When a drone is packed for the road, its two arms on each side lie one above the other, and this part carries the spring clips that hold them. Measured from the outer face and top edge of a 60 mm high frame beam with a 2 mm wall, the 50 mm tubes cross at 130 mm out and 36 mm up, and at 139 mm out and 184 mm down, both rising about 20° toward the nose. Each clip is 24 mm wide, has its back 32 mm inboard of the tube's axis and is held by one 3.5 mm tapping screw; snapping a tube in or out takes about 60 N. One is needed on each side of the drone, 40,000 a year, and it lives in sun, mud and fertiliser.

Two points 220 mm apart have to be reached from one 60 mm beam, so the part is a fork. I mould it in PA6-GF30: a 3 mm web with a flange round its edge, 28 mm wide. The crotch between the branches has no flange.

The mould parts along the web, and slides form the screw holes. The shape is the same on both faces of the web, so one part serves both sides of the drone.

Each branch ends in a pad with a 2.85 mm pilot hole and a boss behind it. With a single screw, the clip can be turned to the tube's slope before it is tightened.

The upper pad measures 28 mm between sharp corners, of which the 4.5 mm rounding leaves 21 mm flat. On a lower pad of the same size, the acute bottom corner would lose 13 mm to the rounding. The flat would end less than 1 mm below the screw's axis, and the lower half of the clip's back would hang free, so the clip could tip under the arm's weight. The lower pad's bottom corner therefore stands 10 mm further down. That pad measures 38 mm between sharp corners, and its 24 mm of flat reach 10 mm below the screw.

The foot covers the beam's full height. Its four screws stand 16 x 42 mm apart. Pushing a tube into the lower clip turns the foot with 60 N x 154 mm = 9.2 N m, or about 110 N on each of two screws.

The part in CadQuery (millimetres):

```python
"""Arm stay. A web with a flange round its edge, save in the crotch; x = 0 is the beam's side and z = 0 its top."""

import cadquery as cq

X_AXIS, Z_AXIS = (1, 0, 0), (0, 0, 1)
SIDES = (1, -1)
DECK_Z, DECK_SLOPE = 564, 10
MEMBER_HALF = 175
REAR = dict(y=-225, z=595, pitch=5, heading=-37, fold=127, lean=5)
FRONT = dict(y=299, z=482, pitch=10, heading=31, fold=120, lean=0)
BEAM_X = 153
BEAM_W = 26
BEAM_H = 60
HINGE_OUT = 68
PIVOT_Y = 42
STAY_Y, STAY_W, STAY_WALL, STAY_PAD, STAY_CROTCH, STAY_HOLES = -118, 28, 3, 28, (20, -42), (16, 42)
STAY_TOE = 10  # the lower pad's acute corner stands this much further down, so that the flat carries the clip's back below its screw
ARM_CLIP_BACK = 32


def pos(x, y, z=0):
    return cq.Location((x, y, z))


def turn(axis, angle):
    return cq.Location((0, 0, 0), axis, angle)


def spot(place):
    return cq.Vector(*place.toTuple()[0])


DECK = pos(0, 0, DECK_Z) * turn(X_AXIS, -DECK_SLOPE)
STAY = DECK * pos(BEAM_X + BEAM_W / 2, STAY_Y)


def folded_arm(flip, y, z, pitch, heading, fold, lean):
    arm = pos(0, y, z) * turn(X_AXIS, pitch) * pos(MEMBER_HALF, 0) * turn(Z_AXIS, heading)
    hinge = arm * turn(X_AXIS, lean) * pos(HINGE_OUT, 0) * turn(X_AXIS, flip)
    return hinge * pos(0, PIVOT_Y) * turn(Z_AXIS, fold) * pos(0, -PIVOT_Y)


def stay_pad(arm):
    """The (x, z) of a clip's back, where a folded arm crosses its stay."""
    tube = STAY.inverse * arm
    start = spot(tube)
    along = spot(tube * pos(1, 0)) - start
    crossing = start - along * (start.y / along.y)
    return crossing.x - ARM_CLIP_BACK, crossing.z


STAY_PADS = [stay_pad(folded_arm(0, **REAR)), stay_pad(folded_arm(180, **FRONT))]

tips = [(x, z + s * STAY_PAD / 2) for x, z in STAY_PADS for s in SIDES][::-1]
tips[0] = (tips[0][0], tips[0][1] - STAY_TOE)

outline = (
    cq.Sketch()
    .polygon([(0, 0), (0, -BEAM_H), *tips[:2], STAY_CROTCH, *tips[2:], (0, 0)])
    .vertices()
    .filter(lambda v: all(abs(v.Center().y - z) > 0.1 for _, z in tips[1:3]))
    .fillet(1.5 * STAY_WALL)
    .reset()
)
stay = cq.Workplane("XZ").placeSketch(outline).extrude(STAY_W / 2, both=True, taper=0.6)

room_edge = (
    cq.Workplane("XY")
    .polyline([(0, 0), (0, -BEAM_H), *tips])
    .close()
    .offset2D(-STAY_WALL, "intersection")
    .val()
)
room = cq.Sketch().face(room_edge).vertices().fillet(2).reset()
pocket = (
    cq.Workplane("XZ", origin=(0, -STAY_WALL / 2, 0))
    .placeSketch(room)
    .extrude(STAY_W / 2, taper=-0.6)
    .faces(">Y")
    .edges()
    .fillet(STAY_WALL / 2)
)
stay = stay.cut(pocket).cut(pocket.mirror("XZ"))

# The clips' bosses and their pilot holes
for x, z in STAY_PADS:
    boss = (
        cq.Workplane("ZY", origin=(x - 1, 0, z))
        .transformed(rotate=(0, 0, 135))
        .circle(7 / 2)
        .extrude(11)
    )
    stay = stay.union(boss)
for x, z in STAY_PADS:
    stay = stay.cut(cq.Workplane("ZY", origin=(x + 1, 0, z)).circle(2.85 / 2).extrude(11, taper=0.5))

# The foot's screw holes
screw_holes = (
    cq.Workplane("YZ", origin=(-1, 0, -BEAM_H / 2))
    .rarray(*STAY_HOLES, 2, 2)
    .circle(4 / 2)
    .extrude(STAY_WALL + 2, taper=1)
)
result = stay.cut(screw_holes)
```
